An operator walks a pallet wrapping robot from load to load by a tiller, which otherwise stands upright above the hood. This is its long member. Datum: steering axis (x rearward) and floor (z), in mm, tiller upright.

- It is held in a foot 60 wide inside, against a plate at x −206.8, by three M8 bolts running fore and aft at z 235, 275 and 315, each in a 12.7 mm sleeve.
- The foot pivots at x −129, z 124, and swings 65° forward. The top end should then be 800 to 900 above the floor, and at least 250 ahead of the bumper's front at x −464.
- Upright, it stays behind that front.
- Handle tubes of 22.2 mm cross it 35 and 242 from the top end.
- A cap goes 18 into that end, with an M5 screw 9 from it, on the underside.
- A 5 mm cable runs inside.
- A pull of 200 N acts at the handles.
- Quantity: 600 a year.

A round tube takes the pull from any side and hides the cable. I choose 47.6 mm S235 tube with a 2 mm wall. The worst section is at the top bolt, where the sleeve's holes weaken the front and rear walls. The upper handle is 783 mm away: 200 N × 783 mm = 157 N m, about 80 MPa.

One bend does the whole shape: 257 mm straight up, 60° to the rear at a radius of 460 mm, then 250 mm straight for the handles. Upright, the tube leans back over the machine. Swung forward, its end is about 850 mm above the floor and 290 mm ahead of the bumper. The large radius, almost ten diameters, keeps the thin wall from flattening.

The tube is drilled after bending: 13 mm for the sleeves, 22.5 mm for the handles and 5.5 mm for the cap's screw. Sleeves and handles are welded in, and all is powder coated.

CAD program (build123d, mm):

```python
"""Tiller tube."""

import math
from build123d import *

CLEAR = {3: 3.4, 4: 4.5, 5: 5.5, 6: 6.6, 8: 9, 10: 11, 12: 13}  # clearance holes, ISO 273 medium, but fine for M12
TILLER_D, TILLER_WALL, TILLER_X, TILLER_Z = 47.625, 2, -183, 215
TILLER_RISE, TILLER_R, TILLER_BEND, TILLER_REACH = 257, 460, 60, 250
TILLER_BOLTS_Z = (235, 275, 315)
GRIP_AT = 8
GRIP_PATH = [(52, 50, 130), (70, 130, 65)]  # straight, then bend angle and radius
(GRIP_ROOT, GRIP_ANGLE, GRIP_WIDE_R), (GRIP_FLANK, _, GRIP_END_R) = GRIP_PATH
GRIP_SPAN = GRIP_WIDE_R + GRIP_END_R - (GRIP_WIDE_R - GRIP_END_R) * math.cos(math.radians(GRIP_ANGLE)) + GRIP_FLANK * math.sin(math.radians(GRIP_ANGLE))
TILLER_SPIGOT = 18
UP = (0, 0, 1)
AFT = (1, 0, 0)
RIGHT = (0, 1, 0)


def aim(at, way=UP):
    """Places a piece with its z along `way`; its x stays the product's x where it can."""
    return Location(Plane(origin=at, x_dir=(0, 1, 0) if abs(way[0]) > 0.99 else Vector(1, 0, 0) - Vector(way).normalized() * Vector(way).normalized().X, z_dir=way))


def polar(r, degrees):
    return r * math.cos(math.radians(degrees)), r * math.sin(math.radians(degrees))


TILLER_END = Pos(TILLER_X + TILLER_R - polar(TILLER_R, TILLER_BEND)[0], 0, TILLER_Z + TILLER_RISE + polar(TILLER_R, TILLER_BEND)[1]) * Rot(0, TILLER_BEND, 0)  # z runs up the tiller's straight end


def bores(d, places, way, depth):
    """Drills that start at `places` and run `depth` along `way`, as solids to subtract."""
    return [Solid.make_cylinder(d / 2, depth, Plane(origin=p, z_dir=way)) for p in places]


GRIP_HOLE, GRIP_HOLES = 22.5, [(TILLER_END * Pos(0, 0, z)).position for z in (GRIP_AT, GRIP_AT + GRIP_SPAN)]
SLEEVE_HOLE, CAP_SCREW = 13, Plane(TILLER_END * aim((TILLER_D / 2, 0, TILLER_REACH - TILLER_SPIGOT / 2), AFT))  # on the underside

with BuildPart() as tube:
    with BuildLine(Plane.XZ) as path:
        rise = Line((TILLER_X, TILLER_Z), (TILLER_X, TILLER_Z + TILLER_RISE))
        bend = JernArc(rise @ 1, (0, 1), TILLER_R, -TILLER_BEND)
        PolarLine(bend @ 1, TILLER_REACH, 90 - TILLER_BEND)
    with BuildSketch(Plane.XY.offset(TILLER_Z)):
        with Locations((TILLER_X, 0)):
            Circle(TILLER_D / 2)
            Circle(TILLER_D / 2 - TILLER_WALL, mode=Mode.SUBTRACT)
    sweep(path=path.line)
    add(bores(SLEEVE_HOLE, [(TILLER_X - TILLER_D, 0, z) for z in TILLER_BOLTS_Z], AFT, 2 * TILLER_D), mode=Mode.SUBTRACT)
    add(bores(CLEAR[5], [CAP_SCREW.origin], -CAP_SCREW.z_dir, 3 * TILLER_WALL), mode=Mode.SUBTRACT)
    add(bores(GRIP_HOLE, [p - Vector(0, TILLER_D, 0) for p in GRIP_HOLES], RIGHT, 2 * TILLER_D), mode=Mode.SUBTRACT)

result = tube.part
```
